The forearm of a desktop robot needs a light, straight member between its elbow and its wrist. Each end goes over a plug, 17.38 mm in diameter and 13 mm long, and stops on a collar 20 mm across. The two collars face each other 94 mm apart; take the rear one as datum.

Each plug has M3 threads on opposite sides, 7 mm from its collar, in the same plane at both ends. Students take the joint apart with a hex key, often.

The member carries 1.47 N m of torque when the roll servo stalls, and up to 0.35 N m of bending at the rear. Servo leads run along the outside, so leave no sharp edges. It is handled daily in a classroom. We need 1,000 a year.

A stock 20 × 1.5 mm tube in 6063-T6 matches the collars and needs only sawing to 94 mm, boring, cross-drilling and deburring. It is anodised black for handling.

As extruded, the 17 mm inside is not accurate enough to hold a plug without shake. Both ends are bored to 17.4 mm, 14 mm deep. That gives 0.02 mm of nominal play and 1 mm beyond the plug's end, and leaves a 1.3 mm wall. A 0.3 mm lead-in helps the plug to start.

The screw holes are 3.2 mm, drilled straight through both walls in a jig, 7 mm from each end.

Left square, the outer rims of both ends and the screw holes could cut a lead or a student's hand. So the rims and the holes' outer edges are broken by 0.2 mm before anodising, and the drill's burrs are cleared from the bores.

The wall is hardly stressed as a beam: about 1 MPa in bending at the bored end. The screw holes work hardest. At stall each of two screws pushes with 1.47 / 0.0185 = 79 N on the 3 × 1.1 mm of wall that the broken edge leaves, or 24 MPa, so a heavier tube would gain nothing.

The model, in build123d:

```python
"""Forearm tube."""

from build123d import *

M3_CLOSE = 3.2
LEAD_IN = 0.3
EDGE_BREAK = 0.2
TUBE_D = 20
TUBE_WALL = 1.5
TUBE_L = 94
TUBE_SCREW = 8
TUBE_BORE, TUBE_BORE_L = 17.4, 14
PLUG_COLLAR = 1
TUBE_HOLES = (TUBE_SCREW - PLUG_COLLAR, TUBE_L + PLUG_COLLAR - TUBE_SCREW)

with BuildPart() as p:
    with BuildSketch():
        Circle(TUBE_D / 2)
        Circle(TUBE_D / 2 - TUBE_WALL, mode=Mode.SUBTRACT)
    extrude(amount=TUBE_L)
    with Locations(Rot(180, 0, 0), Pos(0, 0, TUBE_L)):
        CounterSinkHole(TUBE_BORE / 2, TUBE_BORE / 2 + LEAD_IN, TUBE_BORE_L, 90)
    with Locations(Plane.XZ), Locations(*[(0, z) for z in TUBE_HOLES]):
        Hole(M3_CLOSE / 2)
    outside = p.faces().sort_by(SortBy.AREA)[-1]
    chamfer(outside.edges().filter_by(GeomType.LINE, reverse=True), EDGE_BREAK)  # both rims and the screw holes, not the face's seam

result = p.part
```
